- Job: carry the upper ends of the two servos that turn a walking robot's legs, and tie them to the trunk's front and rear plates.
- Datum: z = 0 on the servos' upper faces, x = 0 in the robot's middle, y rearward from the shoulder line; mm.
- The servos hang below z = 0, from |x| = 16.5 to 37.5 and y = −18 to 23.
- Their M2 case screws go in from above at |x| = 20 and 34, y = −15 and 20. A 5.5 mm pivot stands 6 high at (±27, 12.5).
- The trunk plates' inner faces are at y = −18 and 36. Their M2 screws enter at x = ±9.5, z = −9.
- Other servos begin at z = 6.5 above.
- Loads: 24 N sideways when standing on one leg, and 0.98 N m about a pivot at stall.
- Yearly need: 1,500. Dry rooms.

The trunk screws sit 9 mm below the plate, between the servos, so the flanges fold down there. They are 28 mm wide in a 33 mm gap.

I make it from 1.21 mm 5052-H32, turret-punched and bent at front and rear. Drawn collars lengthen the M2 threads to 2.1 mm. The front case screws are only 3 mm behind the trunk plate, where a full-width bend would run through their holes. So the sheet continues flat to y = −18 on both sides of the front flange, with 1.4 mm reliefs between.

Eight 2.4 mm holes take the case screws, and 6 mm holes clear the pivots. At stall each screw holds 980/(4 × 18.8) = 13 N. A 26 × 36 mm window in the middle, where no servo bears, saves 3 g.

The part in FreeCAD (millimetres):

```python
"""Yaw mount. Here z = 0 is the shoulder line, so the servos' upper faces, the brief's z = 0, lie at z = -22.5."""

import math

import FreeCAD as App
import Part
from FreeCAD import Vector

T = 1.21  # the stock gauge nearest to 1.2
BEND_R = 1.25
BEND = BEND_R + T  # from a flange's outer face to the start of its bend
RELIEF = 1.4  # notch beside a flange that ends inside the blank
EDGE_R = 1.0
M2 = 2.0
CLEAR_2 = 2.4
THREAD_COLLAR = 0.9  # drawn behind each tapped hole in sheet, for a thread of one diameter
NEAR = 10.5
FAR = 30.5
PIVOT_D = 5.5
CASE_HOLES = [(x, y) for x in (-7.5, 27.5) for y in (-7.0, 7.0)]
ARM_T = 5.5
DRIVEN_Z = 38.0
OUTER_Z = DRIVEN_Z + ARM_T
YOKE_TOP = 22.5
HIP_X = 27.0
HIP_Y = 12.5
HIP_Z = -88.5  # the hip roll axis
YAW_Z = HIP_Z + YOKE_TOP + OUTER_Z  # the bottoms of the yaw servos, which face up
FRONT, REAR = HIP_Y - FAR, 36.0  # inner faces of the body frames
PELVIS_W = 76.0
TONGUE_W = 28.0
MOUNT_HOLES = [(x, -31.5) for x in (-9.5, 9.5)]
LEFT, RIGHT = 1, -1
Y = Vector(0, 1, 0)
Z = Vector(0, 0, 1)


def at_y(y):
    """Placement of an outline in (x, z)."""
    return App.Placement(Vector(0, y, 0), App.Rotation(Vector(1, 0, 0), 90))


def at_z(z):
    return App.Placement(Vector(0, 0, z), App.Rotation())


def outline(placement, *corners):
    """A face through corners (u, v) or (u, v, radius)."""
    points = [Vector(c[0], c[1], 0) for c in corners]
    spots = []
    for i, corner in enumerate(corners):
        point = points[i]
        if len(corner) == 2:
            spots.append((point,))
            continue
        radius = corner[2]
        back = (points[i - 1] - point).normalize()
        ahead = (points[(i + 1) % len(points)] - point).normalize()
        half = back.getAngle(ahead) / 2
        reach = radius / math.tan(half)
        middle = (back + ahead).normalize() * (radius / math.sin(half) - radius)
        spots.append((point + back * reach, point + middle, point + ahead * reach))
    edges = []
    for spot, following in zip(spots, spots[1:] + spots[:1]):
        if len(spot) == 3:
            edges.append(Part.Arc(*spot).toShape())
        edges.append(Part.LineSegment(spot[-1], following[0]).toShape())
    return Part.Face(Part.Wire(edges)).transformed(placement.toMatrix())


def across(*half):
    """Half an outline and its image across u = 0."""
    return (*half, *((-u, *rest) for u, *rest in half[::-1]))


def holes(places, diameter):
    """Round holes through the plate, as cylinders to cut."""
    return [Part.makeCylinder(diameter / 2, T, Vector(x, y, YAW_Z)) for x, y in places]


def bend(start, end, first, second):
    """A bend about the line from start to end, between two flats whose outer faces look toward first and second."""
    middle = (first + second).normalize()
    section = Part.Wire([
        Part.Arc(start + first * BEND, start + middle * BEND, start + second * BEND).toShape(),
        Part.LineSegment(start + second * BEND, start + second * BEND_R).toShape(),
        Part.Arc(start + second * BEND_R, start + middle * BEND_R, start + first * BEND_R).toShape(),
        Part.LineSegment(start + first * BEND_R, start + first * BEND).toShape(),
    ])
    return Part.Face(section).extrude(end - start)


def collars(places, inward, diameter):
    """Cylinders for tapped holes in sheet or their collars, from the outer face inward."""
    return [Part.makeCylinder(diameter / 2, T + THREAD_COLLAR, place, inward) for place in places]


def tongues(width, level, way, length, front_holes, rear_holes):
    """Front and rear flange of a plate between the body frames, and the holes to cut in them; level is the plate's outer face, way +1 folds them up."""
    root, tip = level + way * BEND, level + way * length
    solids, taps = [], []
    for side, face, spots in ((-1, FRONT, front_holes), (1, REAR, rear_holes)):
        y = face - side * BEND
        solids.append(bend(Vector(-width / 2, y, root), Vector(width / 2, y, root), Z * -way, Y * side))
        flange = outline(at_y(face), *across((width / 2, root), (width / 2, tip, EDGE_R)))
        solids.append(flange.extrude(Y * (-side * T)))
        places = [Vector(x, face, z) for x, z in spots]
        solids += collars(places, Y * -side, M2 + T)
        taps += collars(places, Y * -side, M2)
    return solids, taps


def pelvis_plan():
    """Outline of the plate's flat part, without its flanges."""
    half, tongue, front, rear = PELVIS_W / 2, TONGUE_W / 2, FRONT + BEND, REAR - BEND
    return outline(at_z(YAW_Z), *across(
        (tongue, front),
        (tongue, front + 0.6),
        (tongue + RELIEF, front + 0.6),
        (tongue + RELIEF, FRONT),
        (half, FRONT, 1.5),
        (half, HIP_Y + NEAR + 2, 3),
        (half - 10, rear, 3),
    ))


plate = pelvis_plan().extrude(Z * T)
middle_y = (FRONT + REAR) / 2
window = outline(at_z(YAW_Z), *across((13, middle_y - 18, 4), (13, middle_y + 18, 4))).extrude(Z * T)
cuts = holes([(side * HIP_X + y, HIP_Y - x) for side in (LEFT, RIGHT) for x, y in CASE_HOLES], CLEAR_2)
cuts += holes([(-HIP_X, HIP_Y), (HIP_X, HIP_Y)], PIVOT_D + 0.5)
plate = plate.cut(cuts + [window])

flanges, taps = tongues(TONGUE_W, YAW_Z + T, -1, 13.2, MOUNT_HOLES, MOUNT_HOLES)
plate = plate.fuse(flanges).removeSplitter().cut(taps)

result = plate
Part.show(result)
```
